- One of four landing legs of a 40 kg farm drone. It also carries a quarter of the hanging hopper, and guides a lead to the spreader.
- It leans 18.5°, the top inward. Positions run along its axis from the skid's axis.
- Skid fitting: 20.5 mm bore with its floor at 12 mm; 4.5 mm bolt hole at 34 mm.
- Hopper collar: 20.5 mm bore; 4.5 mm bolt hole at 360.6 mm.
- Frame socket: 20.2 mm bore with its mouth at 619.7 mm and floor at 653.7 mm; 4.5 mm bolt hole at 631.7 mm.
- All bolts run fore and aft.
- A 5 mm lead comes down inside from the frame and leaves on the inward side at 158 mm, through a 10 mm grommet.
- Load: 294 N upward at the foot in a hard landing.
- Wet fields. 200 a year.

The foot stands 197 mm outside the socket's mouth, so a hard landing bends the leg by 294 N x 197 mm = 58 N m. A 20 x 1.5 mm tube in 6061-T6 has a section modulus of 375 mm³ and sees 154 MPa, against about 240 MPa yield. Its 17 mm bore also leaves 6.5 mm on each side of an M4 bolt, and the 5 mm lead passes there.

The tube is sawn to 641.7 mm, which fills the distance between the two socket floors, so landing loads go in at its ends rather than through the bolts. Three 4.5 mm holes are drilled across it in a jig. They run fore and aft, so they lie where the sideways bending stress is least.

The 10 mm lead hole goes through the inner wall only. That is the highly stressed side, but so near the foot the moment is only about 15 N m. Black anodising protects the tube in wet fields.

The part in FreeCAD (millimetres):

```python
"""Front leg. z = 0 is its lower end, 12 mm up the leg from the skid's axis; +x points outward."""

import math
import FreeCAD as App
import Part
from FreeCAD import Vector

CLEAR = {3: 3.4, 4: 4.5, 5: 5.5, 6: 6.6}  # ISO 273 clearance holes


def cos(angle):
    return math.cos(math.radians(angle))


ARM_Z = 680
FRAME_GAP = 60  # between the frame plates
STUB_D = 50
TUBE_WALL = 1.5
LOWER_T = 2.5
LOWER_Z = ARM_Z - FRAME_GAP / 2 - LOWER_T
LEG_D = 20
SPLAY = 18.5
SKID_Z = 20
LEG_START = 12
TEE_BOLT = 34
HANGER_Z = 362
LEAD_Z = 170
SOCKET_END = 8
SOCKET_BOLT = 30
LEG_HOLE = 10


def along_leg(z):
    return (z - SKID_Z) / cos(SPLAY)


LEG_TOP = along_leg(LOWER_Z)


def cross_hole(d, z, length=200):
    return Part.makeCylinder(d / 2, length, Vector(0, -length / 2, z), Vector(0, 1, 0))


def tube(d, wall, length):
    return Part.makeCylinder(d / 2, length).cut(Part.makeCylinder(d / 2 - wall, length))


def wall_hole(d, z, side):
    """A hole through one wall of a tube, on its +x or -x side."""
    return Part.makeCylinder(d / 2, STUB_D, Vector(0, 0, z), Vector(side, 0, 0))


LEG_BOLTS = (TEE_BOLT, along_leg(HANGER_Z), LEG_TOP - SOCKET_BOLT)
LEG_L = LEG_TOP - SOCKET_END - LEG_START

leg = tube(LEG_D, TUBE_WALL, LEG_L)
for s in LEG_BOLTS:
    leg = leg.cut(cross_hole(CLEAR[4], s - LEG_START))
leg = leg.cut(wall_hole(LEG_HOLE, along_leg(LEAD_Z) - LEG_START, -1))  # the spreader's lead comes out here

result = leg
Part.show(result)
```
